- 800 needed each year, to close the back of a robot joint's motor and carry its rear bearing and brake.
- Datum: the motor housing's rear rim; plus is rearward.
- Housing: bore Ø85.04, outside Ø96. Four M2.5 studs on Ø90.5, at 45°, clamp the cap.
- Bearing: 45 × 55 × 6, from −5 to +1. It must slide, since a wave washer (30 to 100 N) behind it, from +1 to +2, pushes it forward.
- Brake: Ø76, seated at +2, held by three M2.5 screws on Ø69 at 30°, 150° and 270°. It gives 2.5 N m.
- Windings reach back to −3, between Ø65.6 and Ø81. The Ø61.8 rotor ends at −6.5.
- Three 2 mm motor wires, side by side, leave at 90° and pass outside the brake.

The cap has to centre a bearing on the motor's axis, so a Ø85 h7 spigot and an H6 bearing bore are turned on one piece of 6061-T6 bar. The bore runs straight through at Ø55: the bearing floats in it and the washer sets its preload.

The web is 4 mm thick. That gives the M2.5 brake screws nearly nine threads, and leaves 1 mm to the windings. At the edge only a 2 mm rim lies on the housing, where the studs pass. The bearing is longer than the web, so a boss of Ø58 carries it 3 mm further forward, inside the ring of windings; its wall is 1.5 mm.

One notch, 10 mm wide and open to the rim, lets the three wires out. It begins 37 mm from the axis, just under the brake's edge. The screw load is small: 2.5 / 0.0345 / 3 = 24 N each.

CAD program (CadQuery, mm):

```python
"""Large rear cap. The brief's datum, the motor housing's rear rim, lies at z = 113.5 here; plus is rearward in both."""

import cadquery as cq

LEAD_IN = 0.3
SHIM = 0.5  # picked 0.02 thicker than the hub stands over its bearing ring
SMALL_SCREW = 2.5  # standoffs, boards, brakes and the camera lid
SMALL_CLEAR = 2.9
MOTOR_RECESS = 3.5
WASHER_FITTED = 1
REAR_RIM = 2

# J1 and J2; bearings are (bore, outside, width), screw rings (size, length, count, circle)
plate, cap_thickness, disc_thickness = 7, 6.5, 4.5
roller = (60, 90, 13)
spline_width, cup_length = 14, 24
stator, stack, end_winding, body = 85, 23, 5.5, 96
front_bearing, rear_bearing = (40, 52, 7), (45, 55, 6)
brake = (76, 14)
brake_screws = (2.5, 16, 3, 69)

# z runs from the output face back to the drive board
roller_z = plate + 0.5 + cap_thickness
disc_z = roller_z + roller[2] + SHIM
spline_z = disc_z + disc_thickness + cup_length
floor_z = spline_z + spline_width
front_bearing_z = floor_z + MOTOR_RECESS + 1
stack_z = front_bearing_z + front_bearing[2] + 0.5
rear_bearing_z = stack_z + stack + 2 + 1.5
brake_z = rear_bearing_z + rear_bearing[2] + WASHER_FITTED
rim_z = brake_z - REAR_RIM
web_z = stack_z + stack + end_winding + 1

LEAD_WAY = 10  # notch for the motor's leads
lead_way_radius = brake[0] / 2 - 1 + LEAD_WAY / 2

# The rear bearing floats in its bore, and a wave washer presses it toward the front one.
bore_r = rear_bearing[1] / 2
boss_r = (rear_bearing[1] + 3) / 2
stator_r = stator / 2
body_r = body / 2

cap = (
    cq.Workplane("XZ")
    .polyline([
        (bore_r + LEAD_IN, rear_bearing_z),
        (boss_r - LEAD_IN, rear_bearing_z),
        (boss_r, rear_bearing_z + LEAD_IN),
        (boss_r, web_z),
        (stator_r - LEAD_IN, web_z),
        (stator_r, web_z + LEAD_IN),
        (stator_r, rim_z),
        (body_r - LEAD_IN, rim_z),
        (body_r, rim_z + LEAD_IN),
        (body_r, brake_z - LEAD_IN),
        (body_r - LEAD_IN, brake_z),
        (bore_r + LEAD_IN, brake_z),
        (bore_r, brake_z - LEAD_IN),
        (bore_r, rear_bearing_z + LEAD_IN),
    ])
    .close()
    .revolve(360, (0, 0, 0), (0, 1, 0))
)

rear_face = cq.Workplane("XY", origin=(0, 0, brake_z))

lead_way = (
    rear_face.center(0, lead_way_radius + LEAD_WAY / 2)
    .slot2D(2 * LEAD_WAY, LEAD_WAY, 90)
    .extrude(web_z - brake_z)
)
standoffs = (
    cq.Workplane("XY", origin=(0, 0, brake_z))
    .polarArray((stator + body) / 4, 45, 360, 4)
    .circle(SMALL_CLEAR / 2)
    .extrude(-REAR_RIM)
)
brake_holes = (
    cq.Workplane("XY", origin=(0, 0, brake_z))
    .polarArray(brake_screws[3] / 2, 30, 360, brake_screws[2])
    .circle(SMALL_SCREW / 2)
    .extrude(web_z - brake_z)
)

result = cap.cut(lead_way).cut(standoffs).cut(brake_holes)
```
